A satellite antenna has to stand clear above the mast of an outdoor rover, ten a year. The mast is a tube 25 mm across, open at the top, with a 4.5 mm hole running left to right through it 22 mm below its end. The antenna is 20 mm across and 52 mm tall, weighs 28 g, and has an M8 stud 14 mm long in its foot with a 4 mm cable leaving downward; the fitter must be able to screw it in without holding its nut, which is 13 mm across flats and 4 mm thick, and besides driving bumps a hand or a branch may push the part sideways with 100 N, level with the mast's end.

With 28 g to carry and ten a year, the part can follow its two neighbours freely, so it is printed in PA12.

I set the antenna 24 mm ahead of the mast's axis. Its cable then drops straight out below, and the mast needs no further hole. The seat is 18 mm above the mast's end, so the whole antenna stands clear of it.

A 25.4 mm socket, 44 mm deep with a 3 mm roof, slips over the tube and sets the height. A cross hole in a 10 mm boss takes one M4 screw through the mast, which also stops the holder from turning. A push of 100 N in line with the antenna's axis twists it with 100 x 24 = 2400 N mm. Over the tube's 25 mm that is 96 N at each end of the screw, and on 3.8 x 4 mm of boss about 6 MPa, which PA12 bears easily.

Under the 4 mm seat a hexagon of 13.3 mm keeps the nut from turning. Below it an 18 mm bore, open at the bottom, lets the nut in and the cable out. The nut has 0.3 mm of play and would drop out again, so the antenna is screwed in with the holder upside down, before it goes on the mast. The 18 mm bore's wall is 2 mm, and 2.3 mm remains between the two bores.

The part in CadQuery (millimetres):

```python
"""Antenna holder."""

import math

import cadquery as cq

CLEAR = {2.5: 2.9, 3: 3.4, 4: 4.5, 5: 5.5, 6: 6.6, 8: 9}
MAST_D = 25
GPS_AHEAD = 24
GPS_RISE = 18
GPS_D = 20
HOLDER_L = 44
HOLDER_BOSS = 33

seat = cq.Workplane("XY", origin=(0, -GPS_AHEAD, GPS_RISE))
screw = cq.Workplane("YZ", origin=(HOLDER_BOSS / 2, 0, -HOLDER_L / 2))

holder = (
    cq.Workplane("XY", origin=(0, 0, 3))
    .circle(MAST_D / 2 + 2.5)
    .extrude(-(HOLDER_L + 3))
    .union(seat.circle(GPS_D / 2 + 1).extrude(-(HOLDER_L + GPS_RISE)))
    .union(screw.circle(5).extrude(-HOLDER_BOSS))
    .cut(cq.Workplane("XY").circle((MAST_D + 0.4) / 2).extrude(-HOLDER_L))
    .cut(seat.circle(8.4 / 2).extrude(-4))
    # holds the nut while the antenna is screwed in
    .cut(seat.workplane(offset=-4).polygon(6, 13.3 / math.cos(math.pi / 6)).extrude(-5))
    .cut(seat.workplane(offset=-9).circle((GPS_D - 2) / 2).extrude(-(HOLDER_L + GPS_RISE)))
    .cut(screw.circle(CLEAR[4] / 2).extrude(-HOLDER_BOSS))
)

result = holder
```
